A silicone vacuum cup needs a stiff insert that takes its fitting's screws, and loads of 560 N in pull and 300 N sideways. It sits in two facing grooves, 3 mm high: the outer one has a root diameter of 75 mm behind a 68 mm opening, and the inner one closes on a 36 mm neck under a 42 mm flange. Taking the cup's centre as datum, half-round keys of 2 mm radius stand on the neck at 90° and 270°, and eight 7 mm holes in the rubber lie on a 55 mm circle from 22.5° in 45° steps. Four M4 cap screws pass through alternate holes at 2 N m into a flat ring on the fitting, and the others must let air through to a 4 mm port. The rubber is stretched over the insert by hand and must not be cut. Limits are 35 g and 150 °C; yearly need, 20,000.

The part is flat and wanted in thousands, so it is pierced, notched and blanked from 3 mm strip, which fills the grooves' height.

Aluminium 5052-H32 gives 27 g; steel would give 78 g, over the limit. A screw at 2 N m pulls about 2,500 N, far above its 140 N share of the pull; that is 111 MPa under a 7 mm head, against a yield of 193 MPa.

The outside is 75.4 mm, 0.2 mm a side over the groove's root, so the stretched rim grips it. The bore matches the 36 mm neck. Tumbling rounds the outer and bore edges to 0.4 mm, so that the rubber slips over them uncut. Anodising follows.

All eight holes are 4.5 mm, the normal M4 clearance, which also clears the 4 mm port; either alternate four can take the screws. Two notches of 2.2 mm radius give the keys 0.2 mm of play and keep the holes in line with those in the rubber. Left sharp, their edges and their corners with the bore could cut the flange as it is folded through. The press tool therefore gives the corners a 0.5 mm radius, and the notches' edges are rounded to 0.4 mm like the bore's, in the same tumbling.

The model, in CadQuery:

```python
"""Washer."""

import math

import cadquery as cq

HEIGHT = 20
FLOOR_Z = 14  # height of the cup's rubber floor, on which the washer lies
RIM_GROOVE_D = 75
COLLAR_NECK_D = 36
OVERHANG_T = 3
KEY_D = 4  # half-round keys on the collar's neck: they line the washer's holes up with the floor's
HOLE_CIRCLE_D = 55
HOLE_COUNT = 8
HOLE_START = 180 / HOLE_COUNT
WASHER_GRIP = 0.2  # a side: the rim is stretched onto it
WASHER_D = RIM_GROOVE_D + 2 * WASHER_GRIP
WASHER_BORE_D = COLLAR_NECK_D
WASHER_T = HEIGHT - OVERHANG_T - FLOOR_Z
WASHER_EDGE_R = 0.4  # tumbled, so that the rubber slips over it uncut
KEY_PLAY = 0.2  # a side
NOTCH_CORNER_R = 0.5  # where notch and bore meet: over WASHER_EDGE_R, so that the rounded edge runs on round the corner
SCREW_HOLE_D = 4.5  # ISO 273 clearance for M4

washer = cq.Workplane("XY").circle(WASHER_D / 2).extrude(WASHER_T)

# Bore, with notches for the cup's keys: the flange is folded through it, so no edge or corner stays sharp
bore_r = WASHER_BORE_D / 2
notch_r = KEY_D / 2 + KEY_PLAY
corner_y = bore_r - notch_r**2 / (2 * bore_r)  # where the notch's circle crosses the bore's
corner_x = math.sqrt(bore_r**2 - corner_y**2)
bore = (
    cq.Sketch()
    .arc((corner_x, -corner_y), (bore_r, 0), (corner_x, corner_y))
    .arc((corner_x, corner_y), (0, bore_r + notch_r), (-corner_x, corner_y))
    .arc((-corner_x, corner_y), (-bore_r, 0), (-corner_x, -corner_y))
    .arc((-corner_x, -corner_y), (0, -bore_r - notch_r), (corner_x, -corner_y))
    .assemble()
    .reset()
    .vertices()
    .fillet(NOTCH_CORNER_R)
    .reset()
)
washer = washer.cut(cq.Workplane("XY").placeSketch(bore).extrude(WASHER_T))
washer = washer.edges("%CIRCLE").fillet(WASHER_EDGE_R)

# Holes for the screws and the side port
holes = (
    cq.Workplane("XY")
    .polarArray(HOLE_CIRCLE_D / 2, HOLE_START, 360, HOLE_COUNT)
    .circle(SCREW_HOLE_D / 2)
    .extrude(WASHER_T)
)
washer = washer.cut(holes)

result = washer
```
